- Raises an emergency stop box above the load rack of an indoor robot, and guides its cable down.
- Datum: the rack's top face, where the post stands on an aluminium member 25 mm wide.
- Above: a 5 mm aluminium plate, then a box and button head, together 97 mm high including the plate.
- The head should come close to the rims of the bins beside it, 229 mm above the datum, but not above them.
- The box's cable gland, 15 mm in diameter, reaches about 9 mm below the plate on the post's axis. The 6 mm cable must leave sideways near the foot and enter the deck 55 mm away.
- Load: a 150 N knock on the head, from any side.
- 40 a year.

A hollow post carries the box and hides its cable, so a square tube is the natural choice. It is sawn from 6063-T6, welded to the aluminium rack and plate, and powder coated with them.

At 25 × 25 mm it matches the member it stands on, so the foot can be welded all round. The 2 mm wall leaves 21 mm inside, 3 mm clear round the gland.

The length is 130 mm: 130 + 97 = 227 mm, just below the bins' rims.

A knock at that height gives 150 × 227 = 34 N m at the foot. Across the corners, the worst direction, 34 050 / 940 mm³ is 36 MPa. I keep it that low because welding softens the tube there.

One wall has a 12 mm hole, 35 mm above the foot, for a rubber grommet. That height lets the cable curve over to the deck, and it keeps the hole away from the foot's weld. The section is weaker there but sees less moment, so the stress is about the same.

CAD program (CadQuery, mm):

```python
"""Stop post, drawn lying along x with its foot at x = 0. The stop box's cable runs down inside it, and leaves near the foot"""

import cadquery as cq

GROMMET = (12, 8, 16, 2)
TUBE_R = 2
SOCKET = (25, 25, 2)  # w, h, wall
STOP_POST = (SOCKET, 130)  # section, and a sawn length on its centre line
POST_OUTLET = 35


def sawn(cut):
    """A rectangular tube along x from 0."""
    (w, h, wall), length = cut
    bore = cq.Workplane("YZ").rect(w - 2 * wall, h - 2 * wall).extrude(length)
    return cq.Workplane("YZ").rect(w, h).extrude(length).edges("|X").fillet(TUBE_R).cut(bore)


w, h, wall = SOCKET
outlet = (
    cq.Workplane("XY", origin=(POST_OUTLET, 0, h / 2))
    .circle(GROMMET[0] / 2)
    .extrude(-wall)
)

result = sawn(STOP_POST).cut(outlet)
```
